Top half of the body of a small ducted drone. Datum: the ground under its middle; x left, y to the tail, z up (mm).

- Rotors 50.8 across at (±44.5, ±31).
- Meets the lower frame at z 25, and at z 22.5 inside the duct bores. The frame has holes for 1.4 screws at (±12.6, -46.6) and (±11.6, 48).
- Carries a mode panel 19.2 × 26 (y -28, foot z 44.45), an eleven-lamp board (top z 42, holes at ±7, -33, mode switch at y -36.6), a power button 9.6 × 6.4 (y 47.4), a satellite receiver 14 × 14 (y 9, its 12 × 12 top at z 39) and a flat antenna 16 × 6 (y 28, top z 35.8).
- Clears a camera head 16.4 wide that tilts about y -50, z 33.5, and a USB-C socket in the tail at z 25.
- Gimbal dampers at (±10, -24.6), tops at z 34.9, may rise 1 mm only.
- 0.7 N thrust a rotor; knocks; 1 m parcel drop; -10 to 40 °C.
- Must reopen for repair.
- 1,000,000 a year.

Knocks and drops matter more here than 0.7 N of thrust, so the shell is tough PA6, injection moulded with 0.9 mm walls. Everything above the seam draws upward out of one mould, openings included.

Round the outer side of each duct, a tapered lap reaches 1 mm below the seam, inside the rim. It centres the shell on the frame and gives a hot-melt a face to hold. Warming frees it for repair. Four bosses with 1.1 mm holes take the 1.4 mm screws, which form their own thread, so the mould needs no threaded core.

The well for the mode panel has a floor with a separate cell for each lamp, so that light does not stray into the next field. Two ribs end at z 35.9, 1 mm over the rear dampers, and stop the gimbal in a drop. Small flats on the ducts' rims take the eight gates.

The model, in FreeCAD:

```python
"""Upper shell."""

import math

import FreeCAD as App
import Part
from FreeCAD import Vector

ROTOR_X, ROTOR_Y = 44.5, 31
BORE_R = 26.3
WALL = 0.9
SEAM_Z, BORE_SEAM_Z = 25, 22.5
TAIL_Y, TAIL_BOW_R = 59.4, 40
BAY_HALF = 10
BAY_TOP_Y = -45.2
BACK_ROWS = [
    (-61.9, 35, 8.4, 34.6, 11, 31.6, 11.4), (-61.3, 39.8, 9, 39.3, 11.7, 36.6, 12.2), (-60, 42.6, 9.8, 42, 12.8, 39.1, 13.4),
    (-57.5, 44.5, 10.9, 43.7, 14.3, 40.4, 14.9), (-53, 45.9, 11.6, 45, 15.1, 41.4, 15.6), (-45, 47.2, 11.8, 46.2, 15.3, 42, 15.8),
    (-37, 47.9, 11.8, 46.9, 15.3, 42, 15.9), (-28, 47.9, 11.8, 46.9, 15.6, 40.6, 16.2), (-15, 46.4, 11.8, 45.4, 17.6, 35.4, 18.2),
    (0, 43.7, 11.8, 42.7, 20.4, 30.4, 21), (12, 41.2, 11.8, 40.2, 18.6, 29.8, 19.2), (25, 38.6, 11.8, 37.6, 16, 29.6, 16.5),
    (39, 35.8, 11.4, 34.8, 16, 28.2, 16.5), (48, 33.9, 10.6, 33, 16.4, 27.2, 17), (53, 32.3, 9.6, 31.5, 14.6, 26.8, 15.1),
    (57, 30.2, 8, 29.6, 10.7, 26.5, 11.2), (60.5, 27.6, 5, 27.3, 6.7, 25.6, 7.2)]
LIP_SECTION = [(26.26, 21.5, 0, 0), (26.33, 23.6, 0, 0), (26.9, 25.7, 0.01, 0.35), (28.5, 27.1, 0.07, 0.9), (29.8, 27.4, 0.28, 1),
               (30.6, 27.4, 0.55, 1), (31.3, 27.25, 0.8, 1), (32.2, 26.6, 0.97, 0.9), (32.58, 25.3, 1, 0.3), (32.65, 24, 1, 0)]
WING_ROWS = [(84, 0), (128, 0), (136, 0.4), (144, 1.8), (152, 3), (162, 2.2), (172, 1.1), (184, 0.9), (196, 2), (208, 5.6), (220, 11), (230, 11.6),
             (244, 6.6), (258, 3.8), (272, 2.9), (284, 2.6), (292, 1.6), (299, 0.45), (307, 0), (324, 0)]
WING_RISE = 11  # at the fuselage, amidships
LAP_SECTION, LAP_ARC = [(30.62, 24), (31.15, 24), (31.5, 25), (32, 25), (31.4, 26.4), (30.52, 26.9)], (-48, 126)
GATE_R, GATE_W, GATE_DEPTH = 32.62, 4, 0.6  # both shells have a small flat at each of their eight gates
NOSE_SCREW = (12.6, -46.6)
TAIL_SCREW = (11.6, 48)
PILOT_D = 1.1
PANEL_Y, PANEL_SIZE, PANEL_R, WELL_Z = -28, (19.2, 26), 3, 44.45
MODE_Y = -36.6
POWER_Y = 47.4
POWER_SIZE = (9.6, 6.4)
POWER_STOP_Z = 31
LAMP_Y, LAMP_X = -18.6, (-4.8, -2.4, 0, 2.4, 4.8)
ICON_Y, ICON_PITCH = -26.8, 4.9
ICONS = [(i * ICON_PITCH, ICON_Y + j * ICON_PITCH / 2) for j in (-1, 1) for i in (-1, 0, 1)]  # six lit fields name the modes; their symbols are printed
BAFFLE_T, BAFFLE_TOP = 0.8, 45.6  # each lamp has a cell of its own
BUTTON_GAP = 0.2
TILT_Z = 33.5
DAMPERS = [(side * 10, y) for y in (-33.8, -24.6) for side in (-1, 1)]
DAMPER_LIP = 0.8
YOKE_T = 1.2
USB_SIZE = (8.94, 3.2)
MODE_BOARD_Z = 41.2
THIN_BOARD = 0.8
MODE_SCREWS = [(-7, -33), (7, -33)]
GNSS_Y, GNSS_Z, TOP_ANTENNA_Y, TOP_ANTENNA_Z = 9, 39, 28, 35.8
MODE_BOARD_TOP = MODE_BOARD_Z + THIN_BOARD
ORIGIN, X_DIR, Y_DIR, Z_DIR = Vector(0, 0, 0), Vector(1, 0, 0), Vector(0, 1, 0), Vector(0, 0, 1)


def mirrored(x, y):
    return [(-x, y), (x, y)]


def post(x, y, z0, z1, d0, d1=None):
    """A boss, pin or hole, d0 across at z0 and d1 at z1."""
    base = Vector(x, y, z0)
    return Part.makeCone(d0 / 2, d1 / 2, z1 - z0, base) if d1 else Part.makeCylinder(d0 / 2, z1 - z0, base)


def outline(x, y, z, size, radius=0):
    """A level rectangle about a point, with round corners if there is a radius."""
    half_x, half_y = size[0] / 2 - radius, size[1] / 2 - radius
    corners = [Vector(x + i * half_x, y + j * half_y, z) for i, j in ((1, 1), (-1, 1), (-1, -1), (1, -1))]
    if not radius:
        return Part.makePolygon(corners + corners[:1])
    arcs = [Part.makeCircle(radius, corner, Z_DIR, 90 * k, 90 * (k + 1)) for k, corner in enumerate(corners)]
    edges = []
    for arc, following in zip(arcs, arcs[1:] + arcs[:1]):
        edges += [arc, Part.makeLine(arc.Vertexes[-1].Point, following.Vertexes[0].Point)]
    return Part.Wire(edges)


def pad(x, y, z0, z1, size, radius=0, grow=0):
    """A block with round corners, of that size at z0 and wider by grow on each side at z1."""
    base = outline(x, y, z0, size, radius)
    if not grow:
        return Part.Face(base).extrude(Vector(0, 0, z1 - z0))
    return Part.makeLoft([base, outline(x, y, z1, sized(size, grow), radius + grow if radius else 0)], True, True)


def sized(size, more):
    return size[0] + 2 * more, size[1] + 2 * more


def four(rear_left):
    """What is drawn about the rear left rotor's axis, on all four ducts."""
    left = [(rear_left, ROTOR_Y), (rear_left.mirror(ORIGIN, Y_DIR), -ROTOR_Y)]
    return [shape.translated(Vector(ROTOR_X, y, 0)) for shape, y in left] + [
        shape.mirror(ORIGIN, X_DIR).translated(Vector(-ROTOR_X, y, 0)) for shape, y in left]


def turned(profile, first, last):
    """A profile of (radius, z) turned about z from one angle to another."""
    c, s = math.cos(math.radians(first)), math.sin(math.radians(first))
    points = [Vector(radius * c, radius * s, z) for radius, z in profile]
    return Part.Face(Part.makePolygon(points + points[:1])).revolve(ORIGIN, Z_DIR, last - first)


def largest(shape):
    return max(shape.Solids, key=lambda solid: solid.Volume)


def eased(rows, count, weigh=(0,)):
    """Rows at even steps, on curves through the given ones that never overshoot them."""
    steps = [math.dist([a[i] for i in weigh], [b[i] for i in weigh]) for a, b in zip(rows, rows[1:])]
    rates = [[(v - u) / h for u, v in zip(a, b)] for a, b, h in zip(rows, rows[1:], steps)]
    slopes = [rates[0], *([2 * p * q / (p + q) if p * q > 0 else 0 for p, q in zip(a, b)] for a, b in zip(rates, rates[1:])), rates[-1]]
    out = []
    for i in range(count):
        s, k = i * sum(steps) / (count - 1), 0
        while k < len(steps) - 1 and s > steps[k]:
            s, k = s - steps[k], k + 1
        t, h = s / steps[k], steps[k]
        out.append([(1 + 2 * t) * (1 - t) ** 2 * a + t * (1 - t) ** 2 * h * p + t * t * (3 - 2 * t) * b + t * t * (t - 1) * h * q
                    for a, b, p, q in zip(rows[k], rows[k + 1], slopes[k], slopes[k + 1])])
    return out


def fair(points):
    """A smooth curve inside its control polygon."""
    spans = len(points) - 3
    curve = Part.BSplineCurve()
    curve.buildFromPolesMultsKnots(points, [4] + [1] * (spans - 1) + [4], [k / spans for k in range(spans + 1)], False, 3)
    return curve.toShape()


def inset(net, wall, square_ends=False):
    """The sections of the room behind a skin: each point moves in by the wall within its section; the open edges run on past the skin's."""
    out = []
    for i, row in enumerate(net):
        plane = (row[len(row) // 2] - row[0]).cross(row[-1] - row[0]).normalize()
        plane = plane * math.copysign(1, -plane.cross(row[-1] - row[0]).z)
        before, after = net[max(i - 1, 0)], net[min(i + 1, len(net) - 1)]
        moved = []
        for j, point in enumerate(row):
            a, b = point - row[max(j - 1, 0)], row[min(j + 1, len(row) - 1)] - point
            a, b = (a if j else b).normalize(), (b if j < len(row) - 1 else a).normalize()
            way, run = plane.cross(a + b).normalize(), after[j] - before[j]
            lean = 0 if square_ends and i in (0, len(net) - 1) else run.dot(way) / run.dot(plane)
            drop = 0.7 if j in (0, len(row) - 1) else 0
            moved.append(point + way * (wall * min(math.hypot(1, lean), 2.2)) - Vector(0, 0, drop))
        out.append(moved)
    return out


def section(row):
    return Part.Wire([fair(row), Part.makeLine(row[-1], row[0])])


def lofted(net):
    return Part.makeLoft([section(row) for row in net], True, False, False, 8)


def both_sides(y, half):
    return [Vector(x, y, z) for x, z in half] + [Vector(-x, y, z) for x, z in half[-2::-1]]


def between(a, b, share):
    return [p + (q - p) * share for p, q in zip(a, b)]


def tail_trim(wall):
    """What is cut off to bow the tail."""
    lean, radius = 0.05, TAIL_BOW_R - wall
    profile = [(radius + out - lean * dz, SEAM_Z + dz) for out, dz in ((0, -26), (9, -26), (9, 26), (0, 26))]
    return turned(profile, 65, 115).translated(Vector(0, TAIL_Y - TAIL_BOW_R, 0))


def fuselage(net, wall):
    rows = [row for row in inset(net, wall) if row[0].y > net[0][0].y + wall] if wall else net
    return lofted(rows).cut(tail_trim(wall))


def back(wall=0):
    """The fuselage above the seam, or the room in it."""
    net = []
    for y, crown, crease_x, crease_z, shoulder_x, shoulder_z, foot_x in eased(BACK_ROWS, 44, (0, 1, 6)):
        foot, shoulder, crease = (foot_x, SEAM_Z - 1.7), (shoulder_x, shoulder_z), (crease_x, crease_z)
        net.append(both_sides(y, [foot, between(foot, shoulder, 0.4), between(foot, shoulder, 0.82), shoulder, between(shoulder, crease, 0.28),
                                  between(shoulder, crease, 0.76), crease, (crease_x * 0.86, crease_z + (crown - crease_z) * 0.3), (crease_x * 0.42, crown - 0.12), (0, crown + 0.05)]))
    return fuselage(net, wall)


def smooth_step(value, start, end):
    t = min(max((value - start) / (end - start), 0), 1)
    return t * t * (3 - 2 * t)


def duct_row(angle, widened):
    """One section of the rear left duct, in the plane through its axis."""
    row, way = [], Vector(math.cos(math.radians(angle)), math.sin(math.radians(angle)), 0)
    joined = smooth_step(angle, 126, 152) * smooth_step(angle, 306, 262)
    for radius, z, spread, share in LIP_SECTION:
        at = Vector(ROTOR_X, ROTOR_Y, 0) + way * (radius + widened * spread)
        z += share * joined * WING_RISE * math.exp(-(max(at.x, 14) - 14) / 7.5) * (1 - 0.72 * smooth_step(abs(at.y), 0, 40))
        row.append(at + Vector(0, 0, z))
    return row


def ducts(wall=0):
    """The two left ducts with their arms and the waist, above the seam; with a wall, the room in them."""
    def built(net):
        return lofted(inset(net, wall, square_ends=True) if wall else net)

    first, last = WING_ROWS[0][0], WING_ROWS[-1][0]
    wing = built([duct_row(angle, widened) for angle, widened in eased(WING_ROWS, 49)])
    wing = wing.common(Part.makeBox(100, 100, 100))
    angles = [last - 360 + k * (first - last + 360) / 30 for k in range(31)]
    plain = built([duct_row(angle, 0) for angle in angles])
    return wing.multiFuse([plain, wing.mirror(ORIGIN, Y_DIR), plain.mirror(ORIGIN, Y_DIR)])


def above_seam():
    """All that lies above the joint of the two shells."""
    box = Part.makeBox(260, 240, 70, Vector(-130, -120, SEAM_Z))
    return box.multiFuse([Part.makeCone(BORE_R + 1.3, BORE_R + 2.5, SEAM_Z - BORE_SEAM_Z, Vector(x, y, BORE_SEAM_Z))
                          for x in (-ROTOR_X, ROTOR_X) for y in (-ROTOR_Y, ROTOR_Y)])


def gate_flats():
    """On the side and the end of each duct, over the seam."""
    return (four(pad(GATE_R - 0.3, 0, SEAM_Z, SEAM_Z + GATE_DEPTH, (0.6, GATE_W)))
            + four(pad(0, GATE_R - 0.3, SEAM_Z, SEAM_Z + GATE_DEPTH, (GATE_W, 0.6))))


def hull(wall=0):
    side = ducts(wall)
    return back(wall).multiFuse([side, side.mirror(ORIGIN, X_DIR)])


def camera_opening():
    return pad(0, BAY_TOP_Y - 15.7, SEAM_Z - 1, 50, (2 * BAY_HALF - 0.8, 30), 1.5, 0.95)


def usb_opening():
    radius = (USB_SIZE[1] + 0.5) / 2
    end = (USB_SIZE[0] + 0.5) / 2
    flat, y = end - radius, TAIL_Y - 3
    low_left, low_right = Vector(-flat, y, SEAM_Z - radius), Vector(flat, y, SEAM_Z - radius)
    top_left, top_right = Vector(-flat, y, SEAM_Z + radius), Vector(flat, y, SEAM_Z + radius)
    slot = Part.Wire([Part.makeLine(low_left, low_right), Part.Arc(low_right, Vector(end, y, SEAM_Z), top_right).toShape(),
                      Part.makeLine(top_right, top_left), Part.Arc(top_left, Vector(-end, y, SEAM_Z), low_left).toShape()])
    return Part.Face(slot).extrude(Vector(0, 6, 0))


def shell_windows():
    """Openings of the top: the power button's, and those of the well's floor for the mode button, the lamps, and the lens as it swings up."""
    cell = ICON_PITCH - BAFFLE_T - 0.1
    return [pad(0, POWER_Y, POWER_STOP_Z, 37, sized(POWER_SIZE, BUTTON_GAP), 2 + BUTTON_GAP, 0.1),
            pad(0, MODE_Y, WELL_Z - WALL, WELL_Z, (6, 4.4), 1), pad(0, PANEL_Y - PANEL_SIZE[1] / 2 - 0.15, WELL_Z - WALL - 0.1, WELL_Z, (10, 3), 0.3),
            *[pad(x, y, MODE_BOARD_TOP, BAFFLE_TOP, (cell, cell), 0.5, 0.05) for x, y in ICONS],
            *[pad(x, LAMP_Y, MODE_BOARD_TOP, BAFFLE_TOP, (1.5, 2.8), 0.4, 0.05) for x in LAMP_X],
            *[post(x, y, MODE_BOARD_TOP, BAFFLE_TOP, PILOT_D) for x, y in MODE_SCREWS]]


def make_upper_shell():
    bump_z = TILT_Z + YOKE_T / 2 + DAMPER_LIP + 1  # two ribs stop the gimbal in a crash
    room = hull(WALL).cut([
        pad(0, PANEL_Y, WELL_Z - WALL, 50, sized(PANEL_SIZE, WALL + 0.1), PANEL_R + WALL, 0.1),
        pad(0, POWER_Y, POWER_STOP_Z, 37, sized(POWER_SIZE, BUTTON_GAP + WALL), 3, 0.1),
        *[pad(x + math.copysign(0.95, x), y, SEAM_Z - 1, 48, (4.8, 2.9), 1.4, 0.22) for x, y in mirrored(*NOSE_SCREW)],
        *[post(x, y, SEAM_Z - 1, 36, 3, 3.4) for x, y in mirrored(*TAIL_SCREW)],
        *[pad(x, y, bump_z, 49, (5.6, 0.7), 0, 0.13) for x, y in mirrored(DAMPERS[-1][0] + 4, DAMPERS[-1][1])],
        *[pad(x, y, GNSS_Z, 44, (0.8, 11)) for x, y in mirrored(4.5, GNSS_Y)],
        *[pad(x, TOP_ANTENNA_Y, TOP_ANTENNA_Z, 40, (0.8, 6)) for x in (-6, 0, 6)]])
    shell = hull().cut(room).common(above_seam())
    shell = shell.cut([camera_opening(), usb_opening(), pad(0, PANEL_Y, WELL_Z, 50, sized(PANEL_SIZE, 0.12), PANEL_R + 0.12, 0.1)])
    shell = shell.multiFuse([
        *four(turned(LAP_SECTION, *LAP_ARC)), *gate_flats(), *[post(x, y, MODE_BOARD_TOP, BAFFLE_TOP, 2.9) for x, y in MODE_SCREWS],
        pad(0, ICON_Y, MODE_BOARD_TOP, BAFFLE_TOP, (3 * ICON_PITCH + BAFFLE_T, 2 * ICON_PITCH + BAFFLE_T), 1),
        pad(0, LAMP_Y - 0.6, MODE_BOARD_TOP, BAFFLE_TOP - 0.5, (12.8, 5.6), 1)])
    shell = shell.cut([*shell_windows(), *[post(x, y, SEAM_Z, SEAM_Z + 3.8, PILOT_D) for x, y in mirrored(*NOSE_SCREW) + mirrored(*TAIL_SCREW)]])
    return largest(shell).removeSplitter()


result = make_upper_shell()
Part.show(result)
```
